Two pods in a plush rabbit's head need closing from behind by one part that also carries the pivots of both ears. From the head's centre, across and up, each pod is 37 x 30 mm with 5 mm corners, centred at 41.7 and 27.4, its long side rising inward at 60 degrees. A 70 mm arc about a point 10 mm below centre trims them, and an 8 mm web along it, from 19 degrees above the outward line on one side to the same on the other, joins them.

The ear axes are at 39, 32, in line with the servos that turn the ears. Each ear's hub has an 8 mm bore and starts 0.2 mm from the pods' back face; a screw head lies 6.4 mm in. Bosses 7 mm across at 27, 20 offer 3 mm holes, 4 deep, and the web offers 1.8 mm holes, 9 deep, for 2.2 mm tapping screws, at 61.2, 14.7 and 28.9, 49.3, on both sides. Each pivot carries about 12 N, and its hub can push back with 30 N. One is needed, removable for repairs.

Putting both pivots on the closing part means that lifting it frees both ears at once. It is a PETG plate 2.4 mm thick, with the outline of the pods, bosses and web, printed solid on its back with the pins upright.

Each pivot pin is 7.6 mm across, for 0.2 mm of play all round in the 8 mm bore. It is 5.5 mm long and so stops 0.9 mm short of the screw head. Upright printing puts the layers across the pin, its weak direction, but 12 N at its end gives only 12 x 5.5 / 43 = 1.5 MPa.

The pins must line up with the servos. Two pegs of 2.6 mm, 3 mm long, set the plate in place first, and four 2.2 x 9.5 mm tapping screws through 2.6 mm holes then hold it against the hubs' push. Pegs and screws alike have 0.2 mm of play all round, so the pegs make assembly easier but not truer: the pins can stand 0.2 mm off the servos, which their own play in the hubs takes up. Pins and pegs have 0.5 mm chamfers to find their holes.

CAD program (build123d, mm):

```python
"""Cover. It shuts both pods from behind, located by two pegs. Its pins are the pivots of the spars, the hubbed arms that carry the ears, in line with the servos' outputs.
Y runs across and Z up from the head's centre, and X forward; the pods' back face is at x = -21.5"""

import math
from functools import cache
from build123d import *

LEFT, RIGHT = 1, -1
SIDES = {LEFT: "Left", RIGHT: "Right"}
HEAD_SEAM = -15  # side seam, and middle plane of the ears
EAR_PIVOT = (39, 32)  # across and up in the head
EAR_HALF = 6.5  # half the room between back and lining
SERVO_L = 22.8
SERVO_AXIS = 6.1
SERVO_MID = SERVO_AXIS - SERVO_L / 2
SERVO_X, SERVO_SLOPE = HEAD_SEAM + 16.5, 60  # lugs' underside in the head, and how steeply the case stands
LEAD_IN = 0.5
ARCH_R = 70
ARCH_Z = -10
ARCH_WEB = 8
POD_L = 37
POD_W = 30
POD_R = 5
BOSS_ANGLES, BOSS_END = (22, 64), 3  # the screws' places along the web, and how far it runs past the lower ones, in degrees
COVER_HOLE = 2.6
PEG_AT, PEG_HOLE, PEG_L, PEG_BOSS_D = (27, 20), 3, 3, 7  # across and up
COVER_T, PIVOT_BORE, PIVOT_L, RUN = 2.4, 8, 5.5, 0.2  # RUN: play of a printed bearing, each side
SPAR_BACK = SERVO_X - HEAD_SEAM + EAR_HALF - RUN  # its back lies against the ear's
COVER_FACE = SPAR_BACK + RUN


def at_depth(depth):
    """A plane across the head, so far behind the servos' lugs. It looks forward."""
    return Plane.YZ.offset(SERVO_X - depth)


def on_arch(radius, angle, side):
    return side * radius * math.cos(math.radians(angle)), ARCH_Z + radius * math.sin(math.radians(angle))


def on_both_sides(across, up):
    return [(side * across, up) for side in SIDES]


def cover_screws():
    return [on_arch(ARCH_R - ARCH_WEB / 2, angle, side) for side in SIDES for angle in BOSS_ANGLES]


def servo_outline(side, long, wide, corner=0):
    """A rectangle about a servo's case, across and up in the head."""
    with BuildSketch() as outline:
        with Locations(Pos(side * EAR_PIVOT[0], EAR_PIVOT[1]) * Rot(Z=90 + side * (90 - SERVO_SLOPE)) * Pos(SERVO_MID, 0)):
            RectangleRounded(long, wide, corner) if corner else Rectangle(long, wide)
    return outline.sketch


@cache
def pod_outline(inset=0, rim=0):
    """Both pods, so far inside their walls and the arch's rim."""
    with BuildSketch() as pods:
        add([servo_outline(side, POD_L - 2 * inset, POD_W - 2 * inset, POD_R - inset) for side in SIDES])
        with Locations((0, ARCH_Z)):
            Circle(ARCH_R - rim, mode=Mode.INTERSECT)
    return pods.sketch


def arch_band(wide, start):
    """The rim of the arch, from an angle on one side to the same on the other."""
    with BuildSketch() as band:
        with Locations((0, ARCH_Z)):
            Circle(ARCH_R)
            Circle(ARCH_R - wide, mode=Mode.SUBTRACT)
        Polygon((0, ARCH_Z), on_arch(2 * ARCH_R, start, LEFT), (0, 3 * ARCH_R), on_arch(2 * ARCH_R, start, RIGHT), align=None, mode=Mode.INTERSECT)
    return band.sketch


@cache
def housing_outline():
    """The pods, joined over the crown by a web."""
    with BuildSketch() as outline:
        add([pod_outline(), arch_band(ARCH_WEB, BOSS_ANGLES[0] - BOSS_END)])
        with Locations(*on_both_sides(*PEG_AT)):
            Circle(PEG_BOSS_D / 2)
    return outline.sketch


with BuildPart() as cover:
    with BuildSketch(at_depth(COVER_FACE)):
        add(housing_outline())
        with Locations(*cover_screws()):
            Circle(COVER_HOLE / 2, mode=Mode.SUBTRACT)
    extrude(amount=-COVER_T)
    for place, bore, long in ((EAR_PIVOT, PIVOT_BORE, PIVOT_L), (PEG_AT, PEG_HOLE, PEG_L)):
        with BuildSketch(at_depth(COVER_FACE)):
            with Locations(*on_both_sides(*place)):
                Circle(bore / 2 - RUN)
        extrude(amount=long)
        chamfer(cover.edges(Select.LAST).group_by(Axis.X)[-1], LEAD_IN)

result = cover.part
```
